- Front end of a servo motor: bolts it to the machine and holds the front bearing. 3,000 a year.
- Datum: mounting face x = 0 on the shaft axis, x running into the motor.
- Machine: spigot 80 j6, 3 mm high; four M6 screws on a 100 mm circle at 45°, heads on the motor side. The next motor's shaft is 100 mm away.
- Bearing 15 x 35 x 11, front face at x = 11.5, outer ring held both ways. Some motors get a 15 x 35 x 7 oil seal ahead of it.
- Motor body: 80 mm square tube, bore 74, end face at x = 15; its four corners are cut back to 28.2 mm from the axis both ways, which leaves the M6 screws free. The joint must centre and keep out water.
- Four M4 screws from behind at (±35, ±24), tips at x = 6.5, up to 4.2 kN each when hot.
- Winding from x = 23 outward of radius 21.
- Bearing load 377 N radial, 176 N axial; torque 6 N m.
- Any mould must open along the axis, without slides.

The part joins a flat flange to a deep bearing hub, and 3,000 a year pays for a mould, so I die-cast it in A380 and turn the faces that locate something. The 8 mm flange is 88 mm square with its corners cut to a 115 mm circle, which leaves about 4 mm outside the mounting holes.

Seal and bearing share a 35 mm bore size on either side of a 3 mm lip, which is the bearing's front stop. A circlip groove behind takes the other direction. The hub wall is at least 3 mm thick at the bearing. A deep front recess leaves a 4 mm floor, with four 3.5 mm ribs bracing the hub against the belt pull. Pockets lighten the heavy corners, and everything cast draws along the axis.

The register is 73.96 mm across for the 74 mm bore, with a groove for a 1.5 mm O-ring. The M4 threads run 10.5 mm deep, of which about 8 mm engages fully. At 4.2 kN that is roughly 55 MPa of shear in the aluminium.

CAD program (CadQuery, mm):

```python
"""Flange shield.

Built along Z, which is the brief's x: Z = 0 is the mounting face, and Z runs into the motor. Names that end in _X are stations along it.
The M4 screws' (±35, ±24) are X and Y here.
"""

from math import radians, tan
import cadquery as cq

FLANGE, FLANGE_CORNERS, FLANGE_T = 88, 115, 8
BODY, BODY_CORNERS = 80, 98
HOUSING_X = 15
STOCK, LEAD_IN, DRAFT, CORE_DRAFT = 0.5, 0.5, 1.5, 3
REGISTER_PLAY = 0.04
TAP_DRILL = {2.5: 2.05, 3: 2.5, 4: 3.3}
SPIGOT_D, SPIGOT_H, MOUNT_PCD, MOUNT_HOLE = 80, 3, 100, 7  # IEC 60072 FF100
MOUNT_EDGE = 0.3
RECESS_D, RECESS_X, FLOOR_T = 72, 16, 4
HUB_X, HUB_D, HUB_ROOT_D = 0.5, 41, 46
FLUTE_ANGLE, FLUTE_DEPTH, FLUTE_END_X = 20, 0.5, 13
RIB_X, RIB_T = 5.5, 3.5
SEAL_D, SEAL_END_X, LIP_D = 35, 8.5, 30  # empty seat for an optional DIN 3760 shaft seal 15 x 35 x 7
HUB_END_X, HUB_END_D = 26.5, 41
NECK_CORNER_R = 4
NECK_POCKET = (23.4, 34)
CORNER_POCKET_D = 6
SMALL_POCKET = (16.3, 36.5)
SMALL_POCKET_D = 3.8
REGISTER_L, REGISTER_BORE = 6.5, 64
GROOVE_W = 2
GROOVE_DEPTH = 1.15
GROOVE_AT = 2.7
BORE_CLIP_GROOVE, BORE_CLIP_T, CLIP_PLAY = 37, 1.5, 0.1  # DIN 472
STATOR_SEAT = 74
EDGE = 28.2
TIE_Y = 35
TIE_Z = 24
TIE_THREAD = 10.5
TIE_D = 4
FRONT_BEARING, FRONT_BEARING_X = (15, 35, 11), 11.5  # 6202, both rings held both ways
COLLAR_X = FRONT_BEARING_X + FRONT_BEARING[2]


def quartered(u, v):
    return [(u, v), (-u, v), (-u, -v), (u, -v)]


def lean(depth, angle=CORE_DRAFT):
    return depth * tan(radians(angle))


TIES = quartered(TIE_Y, TIE_Z)
NECK_POCKETS = quartered(*NECK_POCKET)
SMALL_POCKETS = quartered(*SMALL_POCKET) + quartered(*SMALL_POCKET[::-1])
SPIGOT_LINE = [(SPIGOT_D / 2 - LEAD_IN, -SPIGOT_H), (SPIGOT_D / 2, LEAD_IN - SPIGOT_H), (SPIGOT_D / 2, 0), (FLANGE_CORNERS / 2 + 1, 0)]
SEAL_SEAT_LINE = [(SEAL_D / 2 + 0.3, HUB_X), (SEAL_D / 2, HUB_X + LEAD_IN), (SEAL_D / 2, SEAL_END_X), (LIP_D / 2 - 1, SEAL_END_X)]
FRONT_SEAT_LINE = [(FRONT_BEARING[1] / 2 + LEAD_IN, HUB_END_X), (FRONT_BEARING[1] / 2, HUB_END_X - LEAD_IN), (FRONT_BEARING[1] / 2, FRONT_BEARING_X),
                   (LIP_D / 2, FRONT_BEARING_X), (LIP_D / 2, SEAL_END_X - 1)]


def register_line(bore, face, way):
    """The spigot of a shield that enters the housing, and the face that it stands on."""
    r, end = (bore - REGISTER_PLAY) / 2, face + way * REGISTER_L
    return [(r - LEAD_IN, end), (r, end - way * LEAD_IN), (r, face), (BODY_CORNERS / 2 + 1, face)]


def outline(*corners):
    """A sketch through corners (u, v), or (u, v, radius) where they are round."""
    points = [c[:2] for c in corners]
    sketch = cq.Sketch().polygon([*points, points[0]])
    for u, v, r in [c for c in corners if len(c) == 3]:
        sketch = sketch.vertices(cq.selectors.NearestToPointSelector((u, v, 0))).fillet(r).reset()
    return sketch


def turned(*corners, angle=360):
    """A section of (radius, z) corners, revolved about Z."""
    return cq.Workplane("XZ").placeSketch(outline(*corners)).revolve(angle, (0, 0, 0), (0, 1, 0))


def inside_of(line):
    return turned((0, line[0][1]), *line, (0, line[-1][1]))


def outside_of(line):
    return turned(*line, (line[-1][0], line[0][1]))


def at(z):
    return cq.Workplane("XY", origin=(0, 0, z))


def flange_casting():
    floor, hub_end, register_end = RECESS_X + FLOOR_T, HUB_END_X + STOCK, HOUSING_X + REGISTER_L
    front, hub_face, seat, lip = -SPIGOT_H - STOCK, HUB_X - STOCK, SEAL_D / 2 - 0.3, LIP_D / 2 - STOCK

    # Flange plate
    plate = cq.Sketch().rect(FLANGE, FLANGE).circle(FLANGE_CORNERS / 2, mode="i").vertices().fillet(2)
    casting = at(-STOCK).placeSketch(plate).extrude(FLANGE_T + STOCK, taper=DRAFT).faces(">Z").edges().fillet(0.8)

    # Neck, with room in its corners for the mounting screws
    neck = (
        cq.Sketch()
        .rect(BODY, 2 * EDGE)
        .rect(2 * EDGE, BODY)
        .clean()
        .vertices(cq.selectors.BoxSelector((-EDGE - 1, -EDGE - 1, -1), (EDGE + 1, EDGE + 1, 1)))
        .fillet(NECK_CORNER_R)
        .reset()
        .vertices("<X or >X or <Y or >Y")
        .fillet(1.5)
    )
    reach = BODY / 2 + 0.1
    casting = (
        casting.union(at(FLANGE_T).placeSketch(neck).extrude(HOUSING_X + STOCK - FLANGE_T, taper=2))
        .edges(cq.selectors.BoxSelector((-reach, -reach, FLANGE_T - 0.1), (reach, reach, FLANGE_T + 0.1), boundingbox=True))
        .fillet(0.8)
    )

    # Spigot, register and bearing hub
    casting = casting.union(at(-STOCK).circle((SPIGOT_D + 3 * STOCK) / 2).extrude(-SPIGOT_H))
    casting = casting.union(
        turned((0, HOUSING_X), (STATOR_SEAT / 2 + 0.7, HOUSING_X), (STATOR_SEAT / 2 + 0.4, register_end), (REGISTER_BORE / 2 + 1, register_end),
               (REGISTER_BORE / 2, floor, 1), (HUB_END_D / 2 + STOCK, floor, 1.5), (HUB_END_D / 2, hub_end), (0, hub_end))
    )

    # Front recess and cored bore
    casting = casting.cut(
        turned((0, front), (RECESS_D / 2, front), (RECESS_D / 2 - lean(RECESS_X - front, 2.2), RECESS_X, 1), (HUB_ROOT_D / 2, RECESS_X, 1),
               (HUB_D / 2, hub_face), (seat, hub_face), (seat - STOCK, SEAL_END_X - STOCK, 0.8), (lip, SEAL_END_X - STOCK),
               (lip - 0.2, (SEAL_END_X + FRONT_BEARING_X) / 2), (lip, FRONT_BEARING_X + STOCK), (seat - 0.65, FRONT_BEARING_X + STOCK, 0.8),
               (seat, hub_end), (0, hub_end))
    )

    # Four flutes on the hub, and four ribs between them
    run_out = HUB_D / 2 + (HUB_ROOT_D - HUB_D) / 2 * FLUTE_END_X / RECESS_X + 0.1
    flute = turned((HUB_D / 2 - FLUTE_DEPTH, hub_face), (HUB_ROOT_D / 2, hub_face), (run_out, FLUTE_END_X), angle=FLUTE_ANGLE)
    root = RIB_T / 2 + lean(RECESS_X + 1 - RIB_X)
    rib = (
        cq.Workplane("YZ", origin=(HUB_D / 2, 0, 0))
        .placeSketch(outline((-RIB_T / 2, RIB_X, 1), (RIB_T / 2, RIB_X, 1), (root, RECESS_X + 1), (-root, RECESS_X + 1)))
        .extrude((RECESS_D - HUB_D) / 2 + STOCK)
    )
    for angle in range(0, 360, 90):
        casting = casting.cut(flute.rotate((0, 0, 0), (0, 0, 1), angle + 45 - FLUTE_ANGLE / 2))
        casting = casting.union(rib.rotate((0, 0, 0), (0, 0, 1), angle))

    def at_rib_foot(edge):
        """Where a rib meets the hub, the floor or the wall; not the lines along its rounded edge."""
        c = edge.Center()
        across, along = sorted((abs(c.x), abs(c.y)))
        beside = across < root and HUB_D / 2 < along < RECESS_D / 2 and RIB_X - 0.1 < c.z < RECESS_X + 0.1
        return beside and not (edge.geomType() == "LINE" and c.z < RECESS_X - 1)

    casting = casting.edges().filter(at_rib_foot).fillet(0.6)

    # Pockets in the neck's heavy corners
    for places, d in ((NECK_POCKETS, CORNER_POCKET_D), (SMALL_POCKETS, SMALL_POCKET_D)):
        casting = casting.cut(at(HOUSING_X + STOCK).pushPoints(places).circle(d / 2).extrude(FLOOR_T - HOUSING_X - STOCK, taper=CORE_DRAFT))
    return casting


shield = flange_casting()

# Spigot, flange face and seal seat
shield = (
    shield.cut(at(-SPIGOT_H).circle(FLANGE / 2).extrude(-1))
    .cut(at(HUB_X).circle(HUB_ROOT_D / 2).extrude(-1))
    .cut(outside_of(SPIGOT_LINE))
    .cut(inside_of(SEAL_SEAT_LINE))
)

# Register with its O-ring groove, bearing seat with its circlip groove
groove = at(HOUSING_X + GROOVE_AT).circle(BODY / 2).circle(STATOR_SEAT / 2 - GROOVE_DEPTH).extrude(GROOVE_W)
shield = (
    shield.cut(at(HUB_END_X).circle(HUB_ROOT_D / 2).extrude(1))
    .cut(outside_of(register_line(STATOR_SEAT, HOUSING_X, 1)))
    .cut(groove)
    .cut(inside_of(FRONT_SEAT_LINE))
    .cut(at(COLLAR_X).circle(BORE_CLIP_GROOVE / 2).extrude(BORE_CLIP_T + CLIP_PLAY))
)

# Mounting holes and tie screw threads
shield = (
    shield.copyWorkplane(cq.Workplane("YX"))
    .polarArray(MOUNT_PCD / 2, 45, 360, 4)
    .cskHole(MOUNT_HOLE, MOUNT_HOLE + 2 * MOUNT_EDGE, 90)
)
shield = (
    shield.cut(at(0).pushPoints(TIES).circle(TAP_DRILL[TIE_D] / 2).extrude(HOUSING_X))
    .cut(at(HOUSING_X).pushPoints(TIES).circle(TIE_D / 2).extrude(-TIE_THREAD))
)

result = shield
```
